On a treatment cart, a flat side panel stands off from the body, and the gap behind its edge must be closed by a surround. Coordinates: x rearward, z above the floor, y out from the cart's middle. Seen from outside, x runs to the left.

- Panel corners (radius): −190, 160 (20); 242, 160 (20); 242, 635 (90, hollow); 412, 700 (14); 415, 772 (62); 283, 844 (50); 54, 844 (60); −190, 704 (130).
- The panel lies on the surround. Common M4 screws go into posts that end at y = 153: x, z = 178, 829; −103, 736; 396, 742; 226, 400; −174, 400; 226, 200; −174, 200.
- The body's covers end at y = 124.5 and stand up to 7.1 mm outside the panel's outline. Only at its two lower corners do they stand out further: they run square down to z = 154 there, at x = −195.5 and 247.5. Their edges must be hidden.
- A hollow in the panel dips 21 mm behind it, 27 mm from its edge at the nearest.
- 400 a year.

This is a shallow tray with its middle cut out. I form it from ABS over a raised tool and rout the opening and the trim. At 400 a year, a formed part over 600 mm long is far cheaper to tool than a moulded one.

The rim starts at y = 125, half a millimetre outside the covers, and is 9 mm larger than the panel all round. It so stands 1.9 mm past the covers and hides their edges. From there the side leans in by 10°, which frees it from the tool, and ends in a 6 mm round.

At the two lower corners the surround is rounded to 8 mm, the same from rim to face, and the rim hides the covers' square corners by 1.3 mm. Parallel to the panel's 20 mm corner, the rim would have a radius of 29 mm, and they would show 7.4 mm past it. If the 8 mm shrank as the side leans in, only 2.5 mm would be left at the face, too little for the 6 mm round.

The tray is 31 mm high with a 3 mm wall, so its face rests on the posts at 153 and the panel lies on it at 156.

A border 26 mm wide is left inside the panel's edge. It holds all seven screws, in 4.5 mm holes, and still clears the panel's hollow by about 1 mm.

The part in FreeCAD (millimetres):

```python
"""Far side frame. z = 0 is the rim, at the cart's y = 125, and +z points outward; y is the height above the floor.
It is drawn with the cart's x and then mirrored, so in the result x runs forward."""

import math
import FreeCAD as App
import Part
from FreeCAD import Vector

CLEAR = {2.5: 2.7, 3: 3.4, 4: 4.5, 5: 5.5, 6: 6.6, 8: 9}
OUTLINE = ((-190, 160, 20), (242, 160, 20), (242, 635, 90), (412, 700, 14), (415, 772, 62), (283, 844, 50), (54, 844, 60), (-190, 704, 130))
FRAME_HIGH = 31
FRAME_WALL = 3
FRAME_GROW = 9
FRAME_FLARE = 10
FRAME_BORDER = 26
FRAME_ROUND = 6
FRAME_CORNER = 8  # at the two lower corners, where it hides the covers' square ones
PANEL_SCREWS = ((178, 829), (-103, 736), (396, 742), (226, 400), (-174, 400), (226, 200), (-174, 200))


def corners_of(outline, grow=0):
    """For each corner of a counter-clockwise outline, grown outward: where its arc starts, its middle, its end, and its radius (negative if hollow)."""
    out = []
    for before, here, after in zip(outline[-1:] + outline[:-1], outline, outline[1:] + outline[:1]):
        p = Vector(*here[:2])
        a, b = (p - Vector(*before[:2])).normalize(), (Vector(*after[:2]) - p).normalize()
        turn = math.atan2(a.cross(b).z, a.dot(b))
        outward = Vector(a.y + b.y, -a.x - b.x, 0).normalize()
        p = p + outward * (grow / math.cos(turn / 2))
        r = math.copysign(max(here[2] + math.copysign(1, turn) * grow, min(here[2], 6)), turn)
        leg = r * math.tan(turn / 2)
        out.append((p - a * leg, p - outward * (r / math.cos(turn / 2) - r), p + b * leg, r))
    return out


def rounded_wire(outline, grow=0, z=0):
    arcs, lift = corners_of(outline, grow), Vector(0, 0, z)
    edges = []
    for arc, after in zip(arcs, arcs[1:] + arcs[:1]):
        edges.append(Part.Arc(*(p + lift for p in arc[:3])).toShape())
        edges.append(Part.LineSegment(arc[2] + lift, after[0] + lift).toShape())
    return Part.Wire(edges)


def rounded_face(outline, grow=0, z=0):
    return Part.Face(rounded_wire(outline, grow, z))


def tray(outline, grow, high, flare, edge, wall, below, corner=0):
    """The body of a formed cover, upside down; with a wall, the room inside it; below: how far it runs on past the rim.
    corner: a radius of their own for the outline's first two corners, its lowest, the same from rim to face."""
    slope = math.tan(math.radians(flare))
    top = high - wall
    foot = App.Placement(Vector(0, outline[0][1] - grow + wall, 0), App.Rotation(Vector(0, 0, 1), Vector(0, 1, -slope)))
    if corner:  # the outline runs on downward, and is cut off square at the foot
        outline = (*((x, y - 60, r) for x, y, r in outline[:2]), *outline[2:])
    body = Part.makeLoft([
        rounded_wire(outline, grow - wall + below * slope, -below),
        rounded_wire(outline, grow - wall - top * slope, top),
    ], True, True)
    if corner:
        box = Part.makeBox(1000, 1000, 200, Vector(-500, -500, -200))
        box.Placement = foot
        body = body.cut(box)
        rising = sorted(body.Edges, key=lambda e: e.CenterOfMass.y)[1:3]  # the lowest edge is the rim's; these two rise from its ends
        body = body.makeFillet(corner - wall, rising)
    return body.makeFillet(edge - wall, [e for e in body.Edges if abs(e.CenterOfMass.z - top) < 0.001])


def side_frame_body(wall=0, below=0):
    return tray(OUTLINE, FRAME_GROW, FRAME_HIGH, FRAME_FLARE, FRAME_ROUND, wall, below, FRAME_CORNER)


def make_near_side_frame():
    frame = side_frame_body().cut(side_frame_body(FRAME_WALL))
    frame = frame.cut(rounded_face(OUTLINE, -FRAME_BORDER).extrude(Vector(0, 0, FRAME_HIGH + 1)))
    for x, y in PANEL_SCREWS:
        frame = frame.cut(Part.makeCylinder(CLEAR[4] / 2, FRAME_HIGH + 1, Vector(x, y, 0)))
    return frame


piece = make_near_side_frame()

result = piece.mirror(Vector(0, 0, 0), Vector(1, 0, 0))
Part.show(result)
```
